1,500 a year of these: each one hangs a gripper finger's pivot under a base plate. Put your datum on the pivot axis.

The plate's underside is 29.3 mm above. Centred over the pivot it has a pocket 7.5 mm (radial) × 15.5 mm (along the pivot), 1.5 mm deep with 2.5 mm corners. Two M4 screws come down 4.7 mm either side of centre and reach 9 mm past the pocket's floor.

At the pivot, two flanged bushes go in from the sides: 7.04 mm outside, 6 mm long in the seat, flanges 2 mm thick. Two finger plates, 22 mm apart inside, swing 32 degrees around them and want 0.4 mm of end play. Between those plates a sleeve passes 5.4 mm outward of the pivot's centre line, and the finger's top sweeps by 7 mm from the pivot.

Loads at the pivot: 82 N up, 98 N down, 25 N radially. Dusty, wiped down.

The neighbours set the section. Plates 22 mm apart, less two 2 mm flanges and 0.4 mm of play, leave a width of 17.6 mm. The passing sleeve limits the outward half to 5.4 mm; 4.8 mm clears it by 0.6 mm and leaves 1.3 mm of wall round the 7 mm bush seat. A round foot of the same 4.8 mm clears the finger's top.

At the plate, a tenon of 7.4 × 15.3 mm seats in the pocket. It is 1.6 mm high, so it bears on the floor and the shoulders stay 0.1 mm clear. Its long sides set the pivot's direction. The radial 25 N tips the post with 25 × 30.8 = 0.77 N·m, which over half the tenon's width is about 210 N, little for two M4 screws. Their threads are 10.5 mm deep.

I mill it from 6061-T6, with outline, seat and bush bore in one set-up, so that all three pivots hang equally low. It is anodised with the bore plugged.

The part in CadQuery (millimetres):

```python
"""Post. The pivot is the z axis; y points up to the base plate."""

import cadquery as cq

LEAD_IN = 0.3
M4 = 4
PITCH = {M4: 0.7}
JOINT_R = 4.8  # radius of the round foot, and half the post's radial depth
JOINT_W = 17.6  # width of the post, along the pivot
EYE_D = 7
POST_DROP = 29.3  # base plate to pivot
POST_SCREW_Y, POST_THREAD, POST_DRILL = 4.7, 10.5, 13.5
POCKET_W, POCKET_L, POCKET_R, POCKET_DEPTH = 7.5, 15.5, 2.5, 1.5  # in the base plate's underside: it locates and clocks the post's tenon
TENON_H = 1.6  # the tenon seats on the pocket's floor
TENON_END_PLAY, TENON_SIDE_PLAY = 0.2, 0.1  # before anodising; the tenon's sides clock the post and its ends stand clear
POST_TOP = POST_DROP + POCKET_DEPTH

post = (
    cq.Workplane("XY")
    .circle(EYE_D / 2)
    .moveTo(-JOINT_R, POST_TOP)
    .lineTo(-JOINT_R, 0)
    .threePointArc((0, -JOINT_R), (JOINT_R, 0))  # round foot
    .lineTo(JOINT_R, POST_TOP)
    .close()
    .extrude(JOINT_W / 2, both=True)
    .faces("|Z")
    .edges()
    .chamfer(LEAD_IN)
)

# x along the pivot
top = cq.Workplane("ZX", origin=(0, POST_TOP, 0))
tenon = (
    top.rect(POCKET_L - TENON_END_PLAY, POCKET_W - TENON_SIDE_PLAY)
    .extrude(-TENON_H)
    .edges("|Y")
    .fillet(POCKET_R)
)
shoulder = top.rect(JOINT_W, 2 * JOINT_R).extrude(-TENON_H).cut(tenon)
post = post.cut(shoulder).faces(">Y").edges().chamfer(LEAD_IN)

screws = [(-POST_SCREW_Y, 0), (POST_SCREW_Y, 0)]
post = (
    post.copyWorkplane(top)
    .pushPoints(screws)
    .hole(M4, POST_THREAD)
    .pushPoints(screws)
    .hole(M4 - PITCH[M4], POST_DRILL)
)

result = post
```
